We need the hollow shaft that joins a frameless motor to its reducer in the two largest joints of a robot arm; 300 a year. Take the reducer's input face as z = 0, with z toward the motor.

- Reducer input: hub Ø53.96 below z = 0, six M4 threads 6 deep on Ø45. It alone locates the shaft.
- Rotor: bore 72, z = 1 to 30, bonded on.
- Ball bearing 35 × 47 × 7: z = 36 to 43, pressed on.
- Brake disc: square hole 33.06 across, corners cut at Ø35.2, z = 48 to 52.4. It slides and holds 4 N m.
- Encoder ring: bore 33, z = 68.5 to 72.5, needs a stop; held by a set screw.
- A fixed-length tube Ø28 runs through the middle at another speed and must not be touched.

Peak torque is 6.7 N m, speed 2,500 rpm. The joint is closed and dry.

Five neighbours sit on one axis, so I turn the shaft from C45 bar. Steel lets the wall be thin between the 28 mm tube and the 35 mm bearing.

The bore is 30, which leaves 1 mm round the tube. A cup Ø54 and 3 deep centres the shaft on the reducer's hub. A Ø76 collar stops the rotor, whose seat is Ø71.94 to leave room for adhesive. The six screw holes are counterbored 5 deep: that leaves 25 mm of grip, so an M4 × 30 enters the reducer's threads by 5 mm.

The bearing's journal is Ø35.01 for a light press. Four milled flats 33 across drive the brake disc. Only 1.5 mm of wall remains there, yet 4 N m gives a shear stress of about 4,000 / (2 × 780 × 1.5) = 2 MPa. The last 4 mm step down to Ø32.96, and the step is the encoder ring's stop. The shaft is blackened.

The part in OpenSCAD (millimetres):

```openscad
// Large motor shaft. z runs toward the motor, but the reducer's input face lies at z = -25.5 here: add 25.5 for the brief's heights.

$fn = 192;
eps = 0.01;

CLEAR = 4.5;  // M4
COUNTERBORE = 7.5;
SINK = 0.2;  // each drilled cut starts this far outside its face
FIT = 0.04;
BOND = 0.06;
JOURNAL = 0.01;
LEAD_IN = 0.5;
PILOT = 2;
INPUT_PROUD = 7;
ROTOR_OVER = 2;
WINDING_GAP = 1.5;
FLOOR = 10;  // the motor carrier's rear wall
RING_HUB = 4;

out = 88;

gear_below = 32.5;
gear_above = 25;
gear_input = 54;
in_circle = 45;
in_n = 6;
in_grip = 25;

motor_stack = 25;
motor_ends = 6.5;
motor_bore = 72;

shaft_shoulder = 37.4;
shaft_flats = 33;
shaft_bore = 30;
bearing_bore = 35;
brake_long = 22;

// the heights of the stack
output_z = -out - PILOT;
seat_z = output_z + gear_above;
input_z = seat_z + gear_below + INPUT_PROUD;
rotor_z = input_z + 1;
stack_z = rotor_z + ROTOR_OVER;
rotor_end = stack_z + motor_stack + ROTOR_OVER;
bearing_z = stack_z + motor_stack + motor_ends + WINDING_GAP;
brake_z = bearing_z + FLOOR;
shaft_end = brake_z + brake_long + 0.5 + RING_HUB;

cup = input_z - PILOT - 1;
seat = motor_bore - BOND;
step = shaft_end - RING_HUB;
rim = motor_bore + 4;
journal = bearing_bore + JOURNAL;
input_sink = rotor_end - input_z - in_grip;

shaft_outline = [
    [gear_input, cup, 0.3],
    [rim, cup, 0.3],
    [rim, rotor_z],
    [seat, rotor_z],
    [seat, rotor_end, LEAD_IN],
    [shaft_shoulder, rotor_end],
    [shaft_shoulder, bearing_z],
    [journal, bearing_z],
    [journal, step, 0.3],
    [shaft_flats - FIT, step],
    [shaft_flats - FIT, shaft_end, 0.3],
    [shaft_bore, shaft_end],
    [shaft_bore, input_z],
    [gear_input, input_z]
];

function corner(p) = [p[0] / 2, p[1]];

// (diameter, z) corners of a turned outline; a third number chamfers that corner.
function chamfered(points) = let (n = len(points)) [
    for (k = [0 : n - 1])
        let (at = corner(points[k]))
        each len(points[k]) < 3 ? [at] : [
            for (other = [points[(k + n - 1) % n], points[(k + 1) % n]])
                let (way = corner(other) - at)
                at + way * points[k][2] / norm(way)
        ]
];

// Holes on the input's bolt circle, drilled down from the rotor's end.
module drill(d, depth) {
    for (k = [0 : in_n - 1])
        rotate([0, 0, 360 * k / in_n])
            translate([in_circle / 2, 0, rotor_end - depth])
                cylinder(d = d, h = depth + SINK);
}

difference() {
    rotate_extrude()
        polygon(chamfered(shaft_outline));

    drill(CLEAR, rotor_end - input_z + eps);
    drill(COUNTERBORE, input_sink);

    // four flats drive the brake disc
    translate([0, 0, brake_z + 1])
        linear_extrude(height = brake_long + 10)
            difference() {
                circle(r = bearing_bore);
                square(shaft_flats, center = true);
            }
}
```
